This piece is the grip by which a pool cleaner is lifted out of the water, and it covers the top round the hose. Datum: middle of the front axle, y aft, z up, in mm.

- It stands on the top cover's collar, which is 105 wide, runs round the front at y −55 and ends at y 60 on both sides. The collar's edge is at z 69 in front and 81 at y −20, and rises by 0.2 per mm behind that.
- The cover also offers a shelf at z 75, from y 18 to 38.
- Behind y 17 the collar is the top of two cheeks of the cover, about 93 apart at the shelf's front; what reaches the shelf must fit between them.
- Two holes in the cover take 2.9 × 9.5 tapping screws from below, at x ±45.3, y 54.5; their heads seat at z 93.2.
- Two screw heads on the shelf, at x ±30, y 31.5, must stay reachable from above.
- A hose cuff 48 across turns about a vertical axis at y −13, above a fixed outlet that is 49 across and has its top at z 58.
- Load: 60 N upward at y 80.
- Full sun and chlorinated water; 60,000 a year.

The load sits behind the screws, so the handle levers about its front edge: 60 N × 136 / 110.5 = 74 N, or 37 N a screw. Each screw has about 6.7 mm of thread in the handle, where that makes 0.6 MPa.

ASA stands the sun, and one moulding can be both loop and deck. The loop follows the collar and rises aft, so that the grip ends up about 19 mm deep and well above the cover. A solid grip would sink and cool slowly, so it is hollowed from below to walls of about 2 mm. A 7 mm web stays at the screws for their pilot holes.

The deck is 2.5 mm thick and hangs in the front of the loop. Its eye is 50 mm across, which leaves the 48 mm cuff free to turn. Behind the eye the deck ends in an apron that stands on the shelf. The apron stops at y 21.5, ahead of the two screw heads, so a screwdriver reaches them.

The model, in build123d:

```python
"""Handle."""

import math
from build123d import *

DRAFT = 0.6
LEAN = math.tan(math.radians(DRAFT))
ARC = "arc"  # marks a point of an outline that lies on an arc
SWIVEL_Y = -13
SKIN_WALL = 2.5
CHEEK_FROM = 17
REAR_SEAT_Z = 75
LOOP = ((0, -56, 160), (52, -51, 33), (53.6, 10, 240), (47, 86, 36), (0, 90, 120))  # corners of its plan, with their radii
RIM_FRONT_Z, RIM_SLOPE, RIM_DEPTH, BAND_FROM, BAND_SLOPE = 74.2, 0.335, 5.2, -20, 0.2
RIM_ROWS = ((1.8, 2.6, 0), (0.8, 1.2, 0.6), (0.2, 0.4, 1.8), (0, 0, 4), (-0.5, -0.8, 32))
FUNNEL_ROWS = ((2, 3.6, -0.5), (3.3, 6, 0.5), (4.2, 8.6, 2.8), (4.8, 13, 9), (5.1, 18.6, 21), (5.9, 20.4, 75))
DECK_Z, DECK_SLOPE, DECK_BACK, EYE_R = 76.4, 0.2, 22, 25.2
GRIP_SCREW = (45.3, 54.5, 93.2)  # from below, through each cheek
OUTLET_TOP = 58
GRIP_SCREW_D = 2.9
GRIP_SCREW_L = 9.5


def outline(points, plane=Plane.XY):
    """A closed sketch. (u, v) is a corner, (u, v, radius) a rounded one, and (u, v, ARC) lies on an arc between its neighbours."""
    ring = [*points, points[0]]
    with BuildSketch(plane) as sketch:
        with BuildLine():
            for k, (a, b) in enumerate(zip(ring, ring[1:])):
                if ARC in b:
                    ThreePointArc(a[:2], b[:2], ring[k + 2][:2])
                elif ARC not in a:
                    Line(a[:2], b[:2])
        make_face()
        for corner in points:
            if len(corner) == 3 and ARC not in corner:
                fillet(sketch.vertices().sort_by_distance(corner[:2])[0], corner[2])
    return sketch.sketch


def both(points, axis=0):
    """Half an outline and its mirror image, in u (axis 0) or in v (axis 1)."""
    flip = (lambda u, v, *r: (-u, v, *r)) if axis == 0 else (lambda u, v, *r: (u, -v, *r))
    return [*points, *(flip(*p) for p in reversed(points) if p[axis])]


def box(u0, u1, v0, v1, radius=0):
    return outline([(u, v, radius) if radius else (u, v) for u, v in ((u0, v0), (u1, v0), (u1, v1), (u0, v1))])


def drafted(sketch, wide, narrow, taper=DRAFT):
    """The sketch at z = wide, drawn in by the draft on its way to z = narrow."""
    way = math.copysign(1, narrow - wide)
    prism = Solid.extrude(sketch.face().translate((0, 0, wide)), (0, 0, narrow - wide))
    sides = [face for face in prism.faces() if abs(face.normal_at().Z) < 0.5]
    return prism.draft(sides, Plane((0, 0, wide), z_dir=(0, 0, way)), taper)


def peg(r, wide, narrow, at=(0, 0), taper=DRAFT):
    """A round boss or core pin of radius r at z = wide."""
    length = abs(narrow - wide)
    return Solid.make_cone(r, r - length * math.tan(math.radians(taper)), length, Plane((*at, wide), (1, 0, 0), (0, 0, narrow - wide)))


def across(points, x0, x1, toward=0, at=0, lean=LEAN):
    """A (y, z) outline from x0 to x1 at height z = at; its ends lean in upward (toward 1) or downward (-1)."""
    x0, x1 = sorted((x0, x1))
    bar = Solid.extrude(outline(points, Plane.YZ.offset(x0 - 5)).face(), (x1 - x0 + 10, 0, 0))
    for x, inward in ((x0, 1), (x1, -1)):
        bar = bar.split(Plane((x, 0, at), z_dir=(inward, 0, -toward * lean)))
    return bar


def twin(solid):
    """A feature and its mirror image on the other side of the cleaner."""
    return [solid, solid.mirror(Plane.YZ)]


def loop(side, rear, stretch=1.0):
    """The handle's plan, drawn in by side at the nose and flanks and by rear at the grip."""
    moves = ((0, side, 0), (side, side, side), (side, 0, 0), (side + rear / 6, -rear, rear / 2.5), (0, -rear, 0))
    return outline(both([(x - inward, (y + aft) * stretch, r - less) for (x, y, r), (inward, aft, less) in zip(LOOP, moves)]))


def rim_z(y):
    return RIM_FRONT_Z + RIM_SLOPE * (y - LOOP[0][1])


def band_z(y):
    """The handle's lower edge, on which the cover's collar ends."""
    return rim_z(y) - RIM_DEPTH - (RIM_SLOPE - BAND_SLOPE) * max(y - BAND_FROM, 0)


def band_side(z, lift=0, half=68):
    return across([(-90, z), *((y, band_z(y) + lift) for y in (-90, BAND_FROM, 120)), (120, z)], -half, half)


def under_band(lift=0):
    return band_side(20, lift)


def hoop(rows, grow=0):
    """A loft through loops that lie parallel to the rim."""
    slant = math.hypot(1, RIM_SLOPE)
    rings = [loop(side - grow, rear - grow, slant).wire().moved(Plane((0, 0, rim_z(0) - drop), (1, 0, 0), (0, -RIM_SLOPE, 1)).location) for side, rear, drop in rows]
    return Solid.make_loft(rings, ruled=True)


def over_deck(drop):
    return across([*((y, DECK_Z + DECK_SLOPE * (y - SWIVEL_Y) - drop) for y in (-90, 120)), (120, 140), (-90, 140)], -70, 70)


def handle_tub(grow, drop, play=0.4, back=DECK_BACK):
    """The deck hangs in the front of the loop; behind that it lies between the cover's cheeks."""
    with BuildPart() as tub:
        add(hoop(FUNNEL_ROWS[2:], grow) & drafted(box(-70, 70, -70, CHEEK_FROM - 0.3), 105, 55))
        add(hoop(FUNNEL_ROWS[2:], -play) & drafted(box(-70, 70, -30, back), 105, 55))
        add(over_deck(drop), mode=Mode.INTERSECT)
    return tub.part


def grip_hollow():
    with BuildPart() as groove:
        add([drafted(box(-70, 70, y0, y1), 60, 130) for y0, y1 in ((38, GRIP_SCREW[1] - 3), (GRIP_SCREW[1] + 3, 120))])
        add(hoop([(0.2, 0.4, 3.4), RIM_ROWS[-1]], -2), mode=Mode.INTERSECT)
        add(hoop(FUNNEL_ROWS[2:], 2.2), mode=Mode.SUBTRACT)
    return groove.part


def grip_pilots():
    x, y, seat = GRIP_SCREW
    return twin(peg(0.4 * GRIP_SCREW_D, seat, seat + GRIP_SCREW_L + 1, (x, y)))


eye = (0, SWIVEL_Y)
with BuildPart() as funnel:
    add(hoop(FUNNEL_ROWS))
    add(over_deck(0), mode=Mode.INTERSECT)
with BuildPart() as handle:
    add(hoop(RIM_ROWS))
    add([under_band(), grip_hollow()], mode=Mode.SUBTRACT)
    add(handle_tub(1.6, SKIN_WALL) & under_band(1))
    add(funnel.part, mode=Mode.SUBTRACT)
    # Apron that stands on the cover's shelf, eye round the hose cuff, and pilot holes for the screws
    add(drafted(box(-44, 44, DECK_BACK - 2.7, DECK_BACK - 0.5), DECK_Z + 5, REAR_SEAT_Z))
    add([peg(EYE_R + 2.1, DECK_Z + 6, OUTLET_TOP + 1, eye) - over_deck(1), peg(EYE_R + 2.4, DECK_Z - 8, DECK_Z + 9, eye, 3) & over_deck(1.2) - over_deck(-1.4)])
    add([peg(EYE_R, DECK_Z + 9, OUTLET_TOP, eye), *grip_pilots()], mode=Mode.SUBTRACT)

result = handle.part
```
